Design the lid of a 350 mm wide instrument cabinet that may be 450 mm high. Chemists will put things on it and spill on it; boards with mains and high voltage lie below.

Heights are from the bench, x forward and y sideways from the cabinet's centre.

- Front wall: inner face x = 300, top edge at 446. At height 435.5 two 4 mm studs stand 6.5 mm back from it at y = ±60, and three screw heads, 8 mm across and 3.5 mm high, at y = -130, 0 and 130.
- Rear wall: outer face x = -299, M4 threads at y = ±120, height 435.5.
- Side panels end at height 417.
- Gas sensors reach height 432, starting 11 mm behind the front wall's inner face.

It must come off with screws at the rear only, and be earthed. Room temperature, solvent splashes. 500 a year.

Liquid spilt on the cabinet must not reach the boards, so the flat top has no openings except the 3 mm bend reliefs at its corners. All holes are in the flanges.

A 1 mm steel sheet is laser-cut, bent down 29 mm on four sides and powder coated. The flanges stiffen the top and end 4 mm above the side panels.

Two 4.8 mm holes in the front flange slip over the studs. To fit the cover, one lowers it 7 mm too far back and slides it forward. In that position the flange clears the studs by 0.5 mm and the gas sensors by 3 mm. Two screws through the rear flange then hold it. That flange is masked from paint, so the screws also earth the cover.

The front flange lies flat on the wall, where three screw heads are in its way. Three 10 mm holes go round them with 1 mm to spare.

CAD program (FreeCAD, mm):

```python
"""Top cover, drawn upside down: z = 0 is its top face, 450 mm above the bench, and z counts down from there."""

import math

import FreeCAD as App
import Part
from FreeCAD import Vector

FWD = Vector(1, 0, 0)
AFT = Vector(-1, 0, 0)
UP = Vector(0, 0, 1)

DEPTH, WIDTH = 600, 350
SKIN = 1
SHEET = 1.5
FRONT_IN, FRONT = DEPTH / 2, DEPTH / 2 + SHEET
COVER_H = 29
HOOK_STUDS = [Vector(FRONT, y, COVER_H / 2) for y in (-60, 60)]
COVER_SCREWS = [Vector(-DEPTH / 2, y, COVER_H / 2) for y in (-120, 120)]
TRIM_SCREWS = [Vector(FRONT_IN, y, COVER_H / 2) for y in (-130, 0, 130)]


def folded(high, t, width):
    """A strip along x, bent up to a flange with its outer face on y = 0."""
    def at(y, z):
        return Vector(-width / 2, y, z)

    def bend(radius):
        """Middle of the bend's arc."""
        d = radius * math.sqrt(0.5)
        return at(-2 * t + d, 2 * t - d)

    profile = Part.Wire([
        Part.makeLine(at(-3 * t, 0), at(-2 * t, 0)),
        Part.Arc(at(-2 * t, 0), bend(2 * t), at(0, 2 * t)).toShape(),
        Part.makeLine(at(0, 2 * t), at(0, high)),
        Part.makeLine(at(0, high), at(-t, high)),
        Part.makeLine(at(-t, high), at(-t, 2 * t)),
        Part.Arc(at(-t, 2 * t), bend(t), at(-2 * t, t)).toShape(),
        Part.makeLine(at(-2 * t, t), at(-3 * t, t)),
        Part.makeLine(at(-3 * t, t), at(-3 * t, 0)),
    ])
    return Part.Face(profile).extrude(Vector(width, 0, 0))


def tray(w, h, t, high):
    """A sheet pan on z = 0, with a flange on each side."""
    flat_w, flat_h = w - 6 * t, h - 6 * t
    pan = Part.makeBox(flat_w, flat_h, t, Vector(-flat_w / 2, -flat_h / 2, 0))
    flanges = []
    for k, edge in enumerate(((w / 2, 0), (0, h / 2), (-w / 2, 0), (0, -h / 2))):
        place = App.Placement(Vector(*edge, 0), App.Rotation(UP, 90 * k - 90))
        flange = folded(high, t, flat_w if k % 2 else flat_h)
        flanges.append(flange.transformed(place.toMatrix()))
    return pan.multiFuse(flanges).removeSplitter()


cover = tray(DEPTH, WIDTH, SKIN, COVER_H)
holes = [Part.makeCylinder(4.5 / 2, 6, spot, FWD) for spot in COVER_SCREWS]
holes += [Part.makeCylinder(4.8 / 2, 8, spot, AFT) for spot in HOOK_STUDS]
holes += [Part.makeCylinder(10 / 2, 8, spot, AFT) for spot in TRIM_SCREWS]

result = cover.cut(holes)
Part.show(result)
```
